A robot's last axis is driven by a long shaft through the middle of its forearm. It is the innermost of three. Distances run forward from the elbow's axis.

- Rear: a gear wheel with a 15 mm splined bore, from 136 to 162 mm. A snap ring holds it in front, and a needle thrust bearing with a 15 mm bore follows, up to 167 mm. The wheel's hub runs in a ball bearing, from 136 to 145 mm.
- The next shaft surrounds it from 167 mm, with a 20 mm bore. Needle cups for a 15 mm shaft sit in it at 278 to 290 mm and 848 to 860 mm, and have no inner rings.
- Front: a splined socket of 15 mm, open at 974 mm; its teeth end at 992 mm. It runs in the wrist's own bearings. The wrist slides on and off here.
- Torque 9 N m in steady running and 27 N m at peak, at up to 4,640 rpm. A reduction of 105 follows before the tool.
- 1,000 a year.

Everything on this shaft has a 15 mm bore, so it can stay one diameter from end to end: a bar, 852 mm long, sawn and ground, with only its necks and groove turned.

Whirling is the danger at this length. Between needle cups 570 mm apart, a 15 mm bar with pinned ends whirls at about 5,600 rpm, above its top speed of 4,640. Its ends are also held beyond both cups, which stiffens it further.

Each end has a hobbed spline that runs out into a 12.6 mm neck. There 27 N m makes 69 MPa, modest for tempered 42CrMo4. The front spline engages over 15 mm and stops 3 mm short of the end of the socket's teeth, so the wrist can seat fully.

The needles run straight on the shaft, so those two tracks are hardened before the final grinding. In steady running the shaft winds up by about 1°, or 0.01° at the tool.

The model, in FreeCAD:

```python
"""Twist shaft."""

import math
import FreeCAD as App
import Part
from FreeCAD import Vector

SPLINE, RELIEF, RELIEF_UNDER = 0.5, 6.5, 2.4
LEAD_IN = 0.5
BACKLASH = 0.02  # in modules, off the thickness of the shaft's spline teeth
SNAP_RINGS = {15: (14.3, 1)}  # groove and thickness


def polar(r, angle):
    return Vector(r * math.cos(math.radians(angle)), r * math.sin(math.radians(angle)), 0)


def relief(d, z):
    """The steps of a splined shaft up to the end of a relief that begins at z."""
    return (d, z), (d - RELIEF_UNDER, z + RELIEF)


def ring_groove(d, z):
    """The same for the groove of a snap ring."""
    root, wide = SNAP_RINGS[d]
    return (d, z - 0.05), (root, z + wide + 0.05)


def stepped(start, steps):
    """Turns steps (diameter, up to z) along z from start, with a lead-in at both ends."""
    first, (last, end) = steps[0][0], steps[-1]
    corners = [(0, start), (first / 2 - LEAD_IN, start)]
    z = start + LEAD_IN
    for d, up_to in (*steps[:-1], (last, end - LEAD_IN)):
        corners += [(d / 2, z), (d / 2, up_to)]
        z = up_to
    corners += [(last / 2 - LEAD_IN, end), (0, end), (0, start)]
    profile = Part.Face(Part.makePolygon([Vector(r, 0, z) for r, z in corners]))
    return profile.revolve(Vector(0, 0, 0), Vector(0, 0, 1), 360)


def flank(module, teeth, r, thinned=BACKLASH):
    """Half the angle of an involute tooth at a radius, in degrees."""
    pitch, pressure = module * teeth / 2, math.radians(20)
    roll = math.acos(min(pitch * math.cos(pressure) / r, 1))
    return math.degrees((math.pi / 2 - thinned) / teeth + math.tan(pressure) - pressure - math.tan(roll) + roll)


def toothed(module, teeth):
    pitch = module * teeth / 2
    radii = (pitch - 1.25 * module, pitch, pitch + module + 0.05)
    edges = []
    for k in range(teeth):
        rise, fall, following = (
            [polar(r, (k + n) * 360 / teeth + side * flank(module, teeth, r)) for r in radii]
            for n, side in ((0, -1), (0, 1), (1, -1)))
        edges += [
            Part.Arc(*rise).toShape(),
            Part.LineSegment(rise[2], fall[2]).toShape(),
            Part.Arc(*fall[::-1]).toShape(),
            Part.LineSegment(fall[0], following[0]).toShape()]
    return Part.Face(Part.Wire(edges))


def spline_teeth(d):
    return round(d / SPLINE) - 2


def spline(d, z0, z1):
    """The metal between the spline teeth; it runs out 1 mm past both ends."""
    teeth = toothed(SPLINE, spline_teeth(d))
    teeth.translate(Vector(0, 0, z0 - 2))
    blank = Part.makeCylinder((d + 1) / 2, z1 - z0 + 2, Vector(0, 0, z0 - 1))
    return blank.cut(teeth.extrude(Vector(0, 0, z1 - z0 + 4)))


d, start, end = 15, 137, 989
ring = 162
reliefs = (168, 965)

shaft = stepped(start, (*ring_groove(d, ring), *relief(d, reliefs[0]), *relief(d, reliefs[1]), (d, end)))
# the seam of the turned faces lies in a gap between two teeth
shaft.rotate(Vector(0, 0, 0), Vector(0, 0, 1), 180 / spline_teeth(d))

# each spline runs from the nearer end to its relief
for z0, z1 in ((start, reliefs[0]), (reliefs[1] + RELIEF, end)):
    shaft = shaft.cut(spline(d, z0, z1))

result = shaft
Part.show(result)
```
